The rotor core of a small brushed motor is a stack 30 mm long, built from these sheets. It turns at 3,200 rpm inside magnets with a 29 mm bore, which put 0.42 T into the air gap. The core sits on a 7 mm shaft by a press fit. Twelve coils of 44 turns, 0.315 mm wire, are wound into it with liners 0.2 mm thick, and each slot takes two coil sides. The stack has to reach the shaft press as one solid piece with its slots in line, and insulators at its ends must be set to the same angle. 20,000 motors are built a year.

The field in the core reverses as it turns, so it is built from thin insulated sheets. Sixty of 0.5 mm M400-50A make the 30 mm. At over a million a year they come from a progressive die.

The outside is 28 mm, which leaves 0.5 mm of air to the magnets. Twelve coils with two sides a slot need twelve slots. Each tooth gathers 7.3 mm of gap at 0.42 T, so a tooth 1.8 mm wide carries 1.7 T. Parallel teeth leave slots of about 20 mm². The 88 wires fill 6.9 mm² of that with copper, which leaves room for liners, enamel and the needle. The slot's mouth is 1.6 mm.

Three half-sheared pegs, 1.2 mm across and 0.25 high, enter pits in the next sheet as the die blanks it. With pegs on every sheet, each stack would also lock to its neighbour in the die. So one sheet in sixty has three 1.2 mm holes punched right through in place of its pegs, and ends the stack on the peg side. Each stack leaves the die interlocked and on its own, and its pits at one end and holes at the other set the end insulators. The neighbouring sheet's pegs fill half the depth of the holes and leave 0.25 mm. The designer of the insulator there is therefore asked for three pegs, 1.1 mm across and 0.2 high, not pits. The bore is 6.97 mm for the press fit.

CAD program (build123d, mm):

```python
"""Lamination."""

import math
from build123d import *

PRESS = 0.03
CORE_BORE = 7
CORE_D = 28
LAMINATION_T = 0.5
PEGS, PEG_R, PEG_D, PEG_H = 3, 5.2, 1.2, 0.25  # half-shears that interlock the sheets
HOLED = False  # True draws the one sheet in sixty that ends a stack on the peg side
SLOTS = 12
SLOT_ROOT_R = 6.2
SLOT_TOP_R = 12.9
TOOTH_W = 1.8
SLOT_MOUTH = 1.6
SLOT_CORNER_R = 0.4
UP = (Align.CENTER, Align.CENTER, Align.MIN)


def slot_corners(mouth_to=None):
    """One winding slot on +x, between parallel teeth: (x, y, corner radius), with its mouth if that is asked for."""
    half = math.pi / SLOTS

    def flank(x):
        return x * math.tan(half) - TOOTH_W / 2 / math.cos(half)

    shoulder = SLOT_TOP_R - 0.7
    side = [(SLOT_ROOT_R, flank(SLOT_ROOT_R), SLOT_CORNER_R), (shoulder, flank(shoulder), SLOT_CORNER_R), (SLOT_TOP_R, SLOT_MOUTH / 2, 0)]
    if mouth_to:
        side.append((mouth_to, SLOT_MOUTH / 2, 0))
    return [(x, -y, r) for x, y, r in side] + side[::-1]


def slot_outline(inset=0.0, mouth_to=None):
    with BuildSketch() as slot:
        Polygon([(x, y) for x, y, _ in slot_corners(mouth_to)], align=None)
        fillet(slot.vertices().filter_by(lambda v: v.X < SLOT_TOP_R - 0.01), SLOT_CORNER_R)
        if inset:
            offset(amount=-inset, kind=Kind.INTERSECTION)
    return slot.sketch


def core_outline(d):
    with BuildSketch() as outline:
        Circle(d / 2)
        with PolarLocations(0, SLOTS, start_angle=180 / SLOTS):
            add(slot_outline(mouth_to=CORE_D / 2 + 0.3), mode=Mode.SUBTRACT)
    return outline.sketch


with BuildPart() as lamination:
    extrude(core_outline(CORE_D), amount=LAMINATION_T, dir=(0, 0, 1))
    Hole((CORE_BORE - PRESS) / 2)
    with PolarLocations(PEG_R, PEGS):
        if HOLED:  # without pegs, it doesn't lock to the next stack
            Hole(PEG_D / 2)
        else:  # each peg is pushed into the next sheet's pit as the die blanks it
            Cylinder(PEG_D / 2, LAMINATION_T + PEG_H, align=UP)
            Cylinder(PEG_D / 2, PEG_H, align=UP, mode=Mode.SUBTRACT)

result = lamination.part
```
